- Closes the back of a prosthetic hand over its electronics, and comes off for service.
- Datum: X forward from the wrist joint, Y to the little finger, Z up from the wrist axis.
- Palm base: parting edge at Z 13 (X 0), 17 (X 7), 15.5 (X 13), 18 (X 23), 21 (X 32), 24 (X 41). An M3 screw comes through it in −Y at X 28.5, Z 14; its head seats at Y 27.2, in a boss that ends inside at Y 25.3.
- Thumb-side panel, fitted afterwards with its own screw: seam through X/Y 0/−9, 17/−11.5, 31/−18, 51/−17.5, skin at Z 23 to 29.
- Knuckle block: turns about X 48, Z 18.5, radius 7.5. It reaches forward from there, and swings from 16° below X to 20° above.
- Circuit board: top at Z 15.5, edge at Y 18.5 from X 23.5 forward; its plugs need the room up to Z 20.3 within X 9 to 19.5, Y −12.2 to 15.5.
- Metal frame: top at Z 13.5, free to lean on at X 3 to 6, Y −8.5 to −4.5. Beyond Y 5.5 it starts only at X 33.
- Knocks, a 1 m drop, sweat. Yearly need: 300.

One screw has to hold a wide cover, so the other edges need a hold of their own. Along the seam, from X 8 to 29, a 1.25 mm lap reaches 1.9 mm under the thumb-side panel. Once the panel is screwed down, the lap can't lift. The screw goes into an M3 insert in a lug that hangs inside the base, so no head shows on the back.

A press on the back must not reach the board. A 3 × 4 mm leg ends 0.25 mm above the metal frame and stands on it before the cover bends far. Three solid ribs fan out towards the knuckles, about 4 mm high at mid-length, and stiffen a wall of 2.1 mm. The inside is cut away over the plugs.

The front edge is hollowed to radius 8 and then rises forwards at 23°, which leaves the knuckle block 0.5 mm even when it is swung right up, and a round bead finishes the lip. Lug, lap and leg point in different directions. Powder-printed PA12 makes them in one piece without slides. The cover is then painted.

CAD program (build123d, mm):

```python
"""Back cover."""

import functools
import math
from build123d import *

PALM_REAR, PALM_REAR_D, PALM_FRONT = 1, 49, 50
LIP_TOP = 29.2
LIP = [(y, LIP_TOP) for y in (28, 21, 11, 1, -8, -17.5, -27)]
PALM_ROWS = {
    4: [(25.4, 2.9), (22.7, 13.9), (12.3, 21.3), (8, 23), (2.8, 24.3), (-1.5, 24.3), (-4.7, 24.1), (-9.8, 22.7), (-12.6, 21.4), (-21, 13.5), (-25.5, 1), (-22.7, -11.6), (-15.4, -20.2), (-2.9, -24.9), (5.9, -24.1), (14.7, -20.1), (22.6, -10.8)],
    7: [(26.5, 3), (24.5, 15), (13.7, 23.7), (8, 22.8), (3, 26.5), (-1.5, 24.2), (-5.2, 26.5), (-10, 23.3), (-13.5, 23), (-22.5, 14.5), (-26.5, 1), (-23.5, -12), (-16, -21), (-3, -25.5), (6, -24.5), (15, -20.5), (23, -11)],
    17: [(29, 5), (29.5, 17), (16.5, 26), (10.5, 23.5), (4.5, 28), (-1.3, 24.7), (-6, 28.3), (-11.5, 25), (-14, 26.5), (-24.5, 21), (-30, 2), (-27.5, -15), (-22, -25), (-2, -27), (8, -24), (16, -18), (24, -8)],
    31: [(30.5, 8), (32, 21), (21.5, 29), (15, 25.7), (7, 30.7), (-0.5, 26.5), (-7.5, 31), (-18, 27.3), (-23.5, 30), (-27, 28), (-32.5, 3), (-28, -16), (-23, -24), (-1, -24), (8, -21.5), (20, -12.5), (28.5, -1.5)],
    43: [(32, 11), (32.5, 26), (26.5, 32), (19.5, 28.2), (11, 32.7), (0.5, 28.2), (-8.3, 32.7), (-17.5, 28.5), (-26.5, 31.7), (-31, 28.5), (-33, 6), (-29, -7), (-24, -13), (0, -14.5), (9, -13), (20, -7.5), (28, 3)],
    48: [(32, 12), (32, 27.5), *LIP, (-31.5, 28), (-32.5, 9), (-29, -1), (-23, -6), (0, -9), (9, -8), (19, -2), (28, 6)],
    PALM_FRONT: [(32, 12.5), (32, 27.5), *LIP, (-31.5, 28), (-32, 10), (-28, 4), (-22, 0), (0, -2), (9, -1.5), (19, 2), (28, 8)]}
FACET_BLEND = 0.7
BEAD_AT, BEAD_D, BEAD_ENDS = (49.2, 28.9), 2.2, (-30.6, 31)  # the round bead along the lip
PALM_WALL = 2.1
RIB_CORNERS = (2, 4, 6)
SEAM = [(0, -9), (7, -10), (17, -11.5), (31, -18), (51, -17.5)]  # between back cover and thumb-side panel
SEAM_GAP = 0.6
COVER_EDGE = [(0, 13), (7, 17), (13, 15.5), (23, 18), (32, 21), (41, 24), (51, 24)]  # back cover on the base
COVER_SCREW, COVER_SKIN = (28.5, 14), 30.6  # X and Z of the screw, and Y of the base's skin, where a silicone stopper (PLUG_T thick) hides its head
PLUG_T = 1.6
HEAD_ROOM = 1.8
UNDER_HEAD = 1.9
COVER_LEG, COVER_LEG_PLAY = ((3, 6), (-8.5, -4.5)), 0.25  # stands on the drive frame
KNUCKLE = (48, 18.5)
KNUCKLE_D = 15
KNUCKLE_SLOPE = -14
KNUCKLE_PLAY = 0.5
THUMB_RANGE = (-2.5, 33)  # degrees from the drawn position, hand shut to wide open; the knuckle block turns about as far
FRAME_TOP = 13.5
BOARD_Z = 14.5
PLUG_ROOM = ((9, 19.5), (-12.2, 15.5), (BOARD_Z, BOARD_Z + 5.8))  # over the two plugs


def polar(centre, radius, angle):
    return centre[0] + radius * math.cos(math.radians(angle)), centre[1] + radius * math.sin(math.radians(angle))


def side(y):
    """The side view (X, Z) at y; it is extruded towards -Y."""
    return Plane.XZ.offset(-y)


def on_y(place, y):
    return place[0], y, place[1]


def bar(d, start, end, mode=Mode.ADD):
    way = Vector(end) - Vector(start)
    add(Solid.make_cylinder(d / 2, way.length, Plane(Vector(start), z_dir=way)), mode=mode)


def hole(d, start, end):
    bar(d, start, end, Mode.SUBTRACT)


def block(x, y, z, mode=Mode.ADD):
    add(Solid.make_box(x[1] - x[0], y[1] - y[0], z[1] - z[0], Plane((x[0], y[0], z[0]))), mode=mode)


def prism(plane, corners, depth):
    return Solid.extrude(Face(Wire.make_polygon([plane.from_local_coords(c) for c in corners])), plane.z_dir * depth)


def facets(x, corners, blend=FACET_BLEND):
    """A closed outline across X whose corners are softened."""
    points, edges = [Vector(x, *c) for c in corners], []
    cut = [(p + (points[k - 1] - p).normalized() * blend, p + (points[(k + 1) % len(points)] - p).normalized() * blend) for k, p in enumerate(points)]
    for k, p in enumerate(points):
        edges += [Edge.make_bezier(cut[k][0], p, cut[k][1]), Edge.make_line(cut[k][1], cut[(k + 1) % len(points)][0])]
    return Wire(edges)


@functools.cache
def palm_skin():
    rows = [facets(x, corners) for x, corners in PALM_ROWS.items()]
    on_ring = lambda p: Vector(PALM_REAR, 0, 0) + Vector(0, p.Y, p.Z).normalized() * PALM_REAR_D / 2
    rear = Wire([Edge.make_bezier(a, on_ring(a + b) * 2 - (a + b) / 2, b) for a, b in ((on_ring(e @ 0), on_ring(e @ 1)) for e in rows[0].order_edges())])
    return Solid.make_loft([rear, *rows], ruled=True)


def lip_bead():
    with BuildPart() as bead:
        bar(BEAD_D, *(on_y(BEAD_AT, y) for y in BEAD_ENDS))
        fillet(bead.edges().filter_by(GeomType.CIRCLE), 0.4 * BEAD_D)
    return bead.part


PLUG_STACK = PLUG_T + HEAD_ROOM + UNDER_HEAD
FAR = 60


def insert_seat(size, length, mouth, way):
    """The hole for a heat-set insert, with room under it for the screw's tip."""
    mouth, way = Vector(mouth), Vector(way)
    hole(size + 1, mouth, mouth + way * length)
    hole(size + 0.3, mouth, mouth + way * (length + 1.6))


@functools.cache
def palm_room(wall=PALM_WALL):
    """The room inside the palm; the ribs stay solid."""
    rows = {x: [Vector(c) for k, c in enumerate(corners) if k not in RIB_CORNERS] for x, corners in PALM_ROWS.items()}
    stations = {PALM_REAR - 0.5: [p.normalized() * PALM_REAR_D / 2 for p in rows[7]], **{x: rows[x] for x in rows if x < KNUCKLE[0]}, PALM_FRONT - 2.5: rows[PALM_FRONT]}
    sections = []
    for x, points in stations.items():
        inward = [Vector(0, 0, 1).cross((b - a).normalized()) for a, b in zip(points, points[1:] + points[:1])]
        moved = [p + (inward[k - 1] + inward[k]) * (wall / (1 + inward[k - 1].dot(inward[k]))) for k, p in enumerate(points)]
        sections.append(Wire.make_polygon([(x, p.X, p.Y) for p in moved]))
    return Solid.make_loft(sections, ruled=True)


def above(edge, y0, y1):
    """All that lies over a parting line of the side view, from y0 to y1."""
    return prism(side(y1), [*edge, (edge[-1][0], FAR), (edge[0][0], FAR)], y1 - y0)


def along_seam(y0, y1):
    """The band from y0 to y1 beside the seam on the back."""
    return prism(Plane.XY.offset(-5), [*((x, y + y0) for x, y in SEAM), *((x, y + y1) for x, y in SEAM[::-1])], FAR)


def knuckle_room():
    """What the knuckle block sweeps."""
    r, top, under = KNUCKLE_D / 2 + KNUCKLE_PLAY, KNUCKLE_SLOPE + THUMB_RANGE[1] + 4, KNUCKLE_SLOPE + THUMB_RANGE[0] - 4
    with BuildPart() as room:
        with BuildSketch(Plane.XZ):
            with Locations(KNUCKLE):
                Circle(r)
            a, b = polar(KNUCKLE, r, top + 90), polar(KNUCKLE, r, under - 90)
            Polygon(KNUCKLE, b, polar(b, 15, under), polar(a, 15, top), a, align=None)
        extrude(amount=FAR, both=True)
    return room.part


(x, z), inner = COVER_SCREW, COVER_SKIN - PLUG_STACK
with BuildPart() as room:
    add(palm_room())
    block(*COVER_LEG, (FRAME_TOP + COVER_LEG_PLAY, FAR), Mode.SUBTRACT)
    block((x - 3.8, x + 3.8), (inner - 6, inner - 0.3), (z + 6, FAR), Mode.SUBTRACT)
with BuildPart() as lap:  # lies under the thumb-side panel
    add(palm_room(PALM_WALL + 0.25) & along_seam(-2.2, 1.2))
    add(palm_room(PALM_WALL - 0.6) & along_seam(0.6, 2.5))
    add(palm_room(PALM_WALL + 1.5), mode=Mode.SUBTRACT)
    block((8, 29), (-FAR, FAR), (BOARD_Z + 2, FAR), Mode.INTERSECT)
with BuildPart() as cover:
    add([palm_skin() - room.part, lip_bead()])
    add(above(COVER_EDGE, -FAR, FAR), mode=Mode.INTERSECT)
    add(along_seam(SEAM_GAP / 2, FAR), mode=Mode.INTERSECT)
    add(knuckle_room(), mode=Mode.SUBTRACT)
    add(lap.part)
    block(*PLUG_ROOM, Mode.SUBTRACT)
    block(*COVER_LEG, (FRAME_TOP + COVER_LEG_PLAY, COVER_EDGE[1][1]))  # the leg's foot, below the cover's edge
    block((x - 4, x + 4), (inner - 6.3, inner), (z - 4, z + 7.5))  # lug for the screw
    insert_seat(3, 4, on_y(COVER_SCREW, inner), (0, -1, 0))

result = cover.part
```
